Solar cells on a satellite's deck must not touch the metal plate under them, because their strings work at up to 60 V. Between the two lies this piece, bonded on both faces. The cells form one field of 491 by 335 mm, 12 by 4 of them with 1 mm gaps. The plate is 545 by 350 mm on the same centre, with screws 260 mm out lengthwise whose heads are 7 mm across. The cells' lead, 3 mm thick, goes through plate and insulation 100 mm lengthwise and 118 mm across from the centre; the plate's hole for it is 6 mm. Heat from the cells has to pass down into the plate. Two are needed in a year.

One sheet under the whole field is safer than a patch under each cell: the ribbons that join the cells cross the gaps, and they need insulation as well.

I make it 494 by 338 mm, so that it shows 1.5 mm beyond the cells on every side. That covers a small error in bonding, and still ends more than 9 mm short of the screw heads. The single hole is 4 mm. One of 6 mm, like the plate's, would be too wide: it lies under a cell, and any error in bonding would bare the plate's rim there, with only the film's thickness between it and the cell's live back. At 4 mm the film covers the rim by 1 mm all round and still passes the 3 mm lead.

The material is PET film, 0.1 mm thick. It withstands thousands of volts, far more than the 60 V here, and is thin enough to pass the cells' heat to the plate. It also bends with the plate, so it puts no load of its own on the cells.

Film of this kind needs no die for two pieces a year. The laser cuts outline and hole together, which keeps the hole in place.

The part in OpenSCAD (millimetres):

```openscad
// Large deck film.

$fn = 96;

FILM = 0.1;
FILM_WAY_D = 4;  // passes the 3 mm lead, and covers the rim of the plate's 6 mm hole by 1
DECK_PLATE_Y = 392;
LARGE_CELL = [41, 84];  // pitch
COLUMNS = 12;
ROWS = 4;
CELL_WAY = [-100, 510];


// A little larger than the cells, with a hole for their lead.
module grid_film(pitch, columns, rows, way = [0, 0]) {
    linear_extrude(FILM)
        difference() {
            square([columns * pitch[0] + 2, rows * pitch[1] + 2], center = true);
            translate(way) circle(d = FILM_WAY_D);
        }
}


grid_film(LARGE_CELL, COLUMNS, ROWS, CELL_WAY - [0, DECK_PLATE_Y]);
```
